A rope pulley turns on a 6204 ball bearing: 20 mm bore, 14 mm wide, with an inner ring about 28 mm across outside. The bearing sits midway between two steel cheeks 20 mm apart and is held by an M8 bolt through both. Two of these parts, one from each side, centre the inner ring on the bolt and clamp it, while the outer ring and pulley turn freely. Together they pass up to 6.5 kN from the bearing to the bolt and cheeks. The place is indoors and dry. At two per machine, 60,000 are needed a year.

The bolt is 8 mm and the bearing's bore 20 mm, so something solid must fill the space and also reach the cheeks. I turn a flanged bush from mild steel bar. Its spigot is 19.98 mm across, a close sliding fit in the ring, and is kept free of the zinc that covers the rest. The bore is 8.2 mm.

The flange is 26 mm across, so it bears on the inner ring only. It is 2.85 mm thick, which makes the stack 14 + 2 × 2.85 = 19.7 mm: it slips between the cheeks, and the bolt draws them in by the last 0.3 mm.

Each spigot stops 0.3 mm short of the bearing's middle. The two therefore never touch, and the bolt's clamping force goes through the ring. A small chamfer leads the spigot in.

CAD program (CadQuery, mm):

```python
"""Pulley bush. Two of them clamp the bearing's inner ring; z = 0 is its middle."""

import cadquery as cq

bolt_play = 0.2
bearing_bore = 20
bearing_w = 14
fork_gap = 20
fork_play = 0.3
pulley_bush_profile = [
    (bearing_bore / 2 - 0.5, 0.3),
    (bearing_bore / 2 - 0.01, 1),
    (bearing_bore / 2 - 0.01, bearing_w / 2),
    (13, bearing_w / 2),
    (13, (fork_gap - fork_play) / 2),
]
pulley_bush_bore = 8 + bolt_play
points = [
    (pulley_bush_bore / 2, pulley_bush_profile[0][1]),
    *pulley_bush_profile,
    (pulley_bush_bore / 2, pulley_bush_profile[-1][1]),
]

result = cq.Workplane("XZ").polyline(points).close().revolve(360, (0, 0, 0), (0, 1, 0))
```
